- Job: front half of the waist of a toy robot. It ties the waist gearbox's shaft to the pelvis and closes the gap under the upper body, which tilts 20° each way about a fore-aft axis.
- Datum: that axis, and the pelvis's parting plane; distances run forward.
- Gearbox: front face at 19.9 mm. Its shaft ends in a hexagon, 5.9 mm across flats, from 20.1 to 25.8 mm. One corner is cut to a flat 2.75 mm from the axis, facing down.
- Pelvis: two bosses, 18 mm to each side and 16 mm below the axis, end at 25 mm; 5.4 mm diameter there, widening 0.6° forward.
- Upper body: its hem lies 6 mm above the axis at the front's middle, and 8.3 mm at the sides, 34.6 mm out by the pelvis's parting plane. Its inside leaves 35 mm radius and 37 mm forward.
- Load: 0.5 N m from the shaft, worst case all here.
- Indoors, visible. 60,000 a year.

The upper body sweeps round the waist axis, so the band is a dome turned about that same axis, 34.5 mm in radius and 36.3 mm deep. The gap then stays even at every tilt. Its top edge stands 9 mm over the axis and rises to 20 mm at the sides, where at full tilt the hem lifts to 34.6 sin 20° + 8.3 cos 20° = 19.6 mm. An edge of 17.8 mm there would open a slit of about 2 mm. The rear half stops at that height, so its designer is asked to close the same slit behind the parting plane. The leads of the gearbox's home switch, which rise at one side of it, are asked to run 16 mm from the middle instead of 18, clear of the raised edge.

A boss of 10.2 mm diameter stands inside the dome and carries the hexagon socket, 5.98 mm across flats at its mouth. The master flat lets the shaft enter one way only. A 1 mm fillet eases the boss's root.

Torque leaves through two holes threaded on the pelvis's bosses. They lie level with each other, 36 mm apart and both below the axis, so they answer it as a couple: each takes 500/36 = 14 N, which needs no screws of its own.

Injection-moulded ABS suits a visible 1.8 mm shell at this volume. Dome, socket and holes all draw along the axis, so two plates form it.

CAD program (build123d, mm):

```python
"""Front band. Z runs forward from the pelvis's parting plane and Y up; the waist's axis lies at Y = 200."""

import math
from build123d import *

WALL = 2.0
LEAST = 0.6
ROOT_R = 1  # inside corners that carry load
FAR = 70  # beyond any shell
FRONT, BACK = 1, -1
LEG_Y = 3
WAIST_Z = 200
TORSO_Y = -17  # the upper body's parting plane, as LEG_Y is the pelvis's; both count backward
BOSS_D = 5.4
WELL_D = 5.5
WELL_WALL = 1.2
PELVIS_SCREWS = [(18, 184, 25, BACK), (-18, 184, 25, BACK), (0, 152, 23, BACK)]
BAND = {FRONT: [(-3, 34.55), (26, 34.1, 13), (35, 19, 20), (36.3, 0)], BACK: [(-3, 34.5), (3.5, 34.2, 7), (18, 14, 20), (19, 0)]}  # turned about the waist's axis
BAND_TOP, BAND_BOTTOM = [(0, 9), (FAR, 36.5)], -23  # the top reaches 20 over the axis at the sides, past the upper body's hem at full tilt
CASE_ROOM = 7.6
CASE_WALL = 1.5
SHAFT_D = 7
SHAFT_HEX = 6
MASTER_FLAT = 2.8
WAIST_BOX_AT = -9.2


def sin(degrees):
    return math.sin(math.radians(degrees))


def cos(degrees):
    return math.cos(math.radians(degrees))


def polar(radius, angle, about=(0, 0)):
    return about[0] + radius * cos(angle), about[1] + radius * sin(angle)


def outline(points, z=0.0):
    """A closed outline through (x, y) points; a point with a third number has its corner rounded by that radius."""
    path = []
    for before, (x, y, *radius), after in zip([points[-1], *points], points, [*points[1:], points[0]]):
        corner = Vector(x, y, z)
        if not radius:
            path.append([corner])
            continue
        a, b = ((Vector(*p[:2], z) - corner).normalized() for p in (before, after))
        half = a.get_angle(b) / 2
        back = radius[0] * cos(half) / sin(half)
        path.append([corner + a * back, corner + (a + b).normalized() * radius[0] * (1 / sin(half) - 1), corner + b * back])
    edges = []
    for here, following in zip(path, [*path[1:], path[0]]):
        edges += [Edge.make_three_point_arc(*here)] if here[1:] else []
        edges.append(Edge.make_line(here[-1], following[0]))
    return Wire(edges)


def grown(points, by):
    """The same outline, further out all round."""
    ring = list(zip([points[-1], *points], points, [*points[1:], points[0]]))
    turn = math.copysign(1, sum(p[0] * b[1] - p[1] * b[0] for _, p, b in ring))
    out = []
    for a, p, b in ring:
        u, v = (Vector(q[1] - r[1], r[0] - q[0]).normalized() * turn for q, r in ((p, a), (b, p)))
        shift = (u + v) * by / (1 + u.dot(v))
        out.append((p[0] + shift.X, p[1] + shift.Y, *(max(r + by * math.copysign(1, u.cross(v).Z * turn), 0.2) for r in p[2:])))
    return out


def both(points):
    """An outline that is symmetric about Y, from its right half."""
    ring = [*points, *((-x, *rest) for x, *rest in points[::-1] if x)]
    return [p for a, p, b in zip([ring[-1], *ring], ring, [*ring[1:], ring[0]]) if not a[1] == p[1] == b[1]]


def prism(points, z0, z1, draft=0.0):
    """The outline at z0, drawn to z1; with draft it narrows on the way."""
    if draft:
        return Solid.make_loft([outline(points, z0), outline(grown(points, -abs(z1 - z0) * math.tan(math.radians(draft))), z1)], ruled=True)
    return Solid.extrude(Face(outline(points, z0)), (0, 0, z1 - z0))


def slab(x0, y0, z0, x1, y1, z1):
    return Solid.make_box(abs(x1 - x0), abs(y1 - y0), abs(z1 - z0), Plane((min(x0, x1), min(y0, y1), min(z0, z1))))


def post(at, radius, z0, z1, draft=0.0):
    """A round post of that radius at z0; with draft it narrows toward z1."""
    plane = Plane((*at[:2], z0), x_dir=(cos(37), sin(37), 0), z_dir=(0, 0, z1 - z0))
    if draft:
        return Solid.make_cone(radius, radius - abs(z1 - z0) * math.tan(math.radians(draft)), abs(z1 - z0), plane)
    return Solid.make_cylinder(radius, abs(z1 - z0), plane)


def turned(profile, side=0, inset=0.0, smooth=False):
    """A body of revolution about X from (x, radius) points: the half on one side of the parting, or whole if it has an inset or no side."""
    if inset:
        ring = list(zip([profile[0], *profile], profile, [*profile[1:], profile[-1]]))
        normals = [Vector(b[1] - a[1], a[0] - b[0]).normalized() for a, _, b in ring]
        profile = [(x + inset * (n.X if r else math.copysign(1, n.X)), r + inset * n.Y if r else 0, *(max(c - inset, 0.5) for c in rest)) for (x, r, *rest), n in zip(profile, normals)]
    feet = [[] if not p[1] else [(p[0], 0)] for p in (profile[0], profile[-1])]
    if smooth:
        back = [profile[-1], *feet[1], *feet[0], profile[0]]
        wire = Wire([Edge.make_spline([Vector(p) for p in profile]), *(Edge.make_line(a, b) for a, b in zip(back, back[1:]))])
    else:
        wire = outline([*feet[0], *profile, *feet[1]])
    if side and not inset:
        return Solid.revolve(Face(wire), 180, Axis((0, 0, 0), (side, 0, 0)))
    return Solid.revolve(Face(wire).rotate(Axis.X, -90 * (side or 1)), 360, Axis.X)


def hexagon(across_flats, turn=0):
    return [polar(across_flats / 2 / cos(30), turn + 60 * k) for k in range(6)]


def keyed_hexagon(across_flats, turn):
    """The corner that points that way is cut back to a master flat, so that a shaft enters its socket in one position only."""
    flat = MASTER_FLAT + (across_flats - SHAFT_HEX) / 2
    half = across_flats - 2 * flat * cos(30)
    ends = [polar(hand * half, turn + 90, polar(flat, turn)) for hand in (-1, 1)]
    return [*ends, *hexagon(across_flats, turn)[1:]]


def trim(points, side, lean=LEAST):
    """Cuts a half shell back to an outline; the edge that it leaves is drafted toward the cavity."""
    return prism(points, -side * 2, side * FAR, -lean)


CASE_FACE = CASE_ROOM + CASE_WALL
WAIST, WAIST_MASTER = Pos(0, WAIST_Z), -90
WAIST_FACES = {side: LEG_Y - TORSO_Y + WAIST_BOX_AT + side * (CASE_FACE + 0.2) for side in (FRONT, BACK)}


def band_skin(side, inset=0.0):
    return WAIST * Rot(0, -90 * side, 0) * turned(BAND[side], 0, inset)


def band_trims(side):
    return [WAIST * trim(both(edge), side) for edge in ([*BAND_TOP, (FAR, FAR)], [(FAR, -FAR), (FAR, BAND_BOTTOM)])]


def band_socket(side):
    return WAIST * prism(keyed_hexagon(SHAFT_HEX - 0.02, WAIST_MASTER), WAIST_FACES[side], side * (BAND[side][-1][0] - WALL), LEAST)


side = FRONT

depth = BAND[side][-1][0]
with BuildPart() as half:
    add(band_skin(side))
    add([band_skin(side, WALL - 0.2), slab(-FAR, 0, 0, FAR, 400, -side * 10), *band_trims(side)], mode=Mode.SUBTRACT)
    add(post((0, WAIST_Z), SHAFT_D / 2 + 1.6, WAIST_FACES[side], side * (depth - 1), -LEAST))
    fillet(half.edges(Select.NEW).sort_by(Axis.Z)[-1 if side == FRONT else 0], ROOT_R)
    add(band_socket(side), mode=Mode.SUBTRACT)
    for x, y, level, head in PELVIS_SCREWS[:2]:  # threaded on the pelvis's screw posts
        radius = WELL_D / 2 + WELL_WALL + 0.48 if side == BACK else BOSS_D / 2 + 0.12
        add(post((x, y), radius, side * (depth - 15), side * FAR, -LEAST), mode=Mode.SUBTRACT)

result = half.part
```
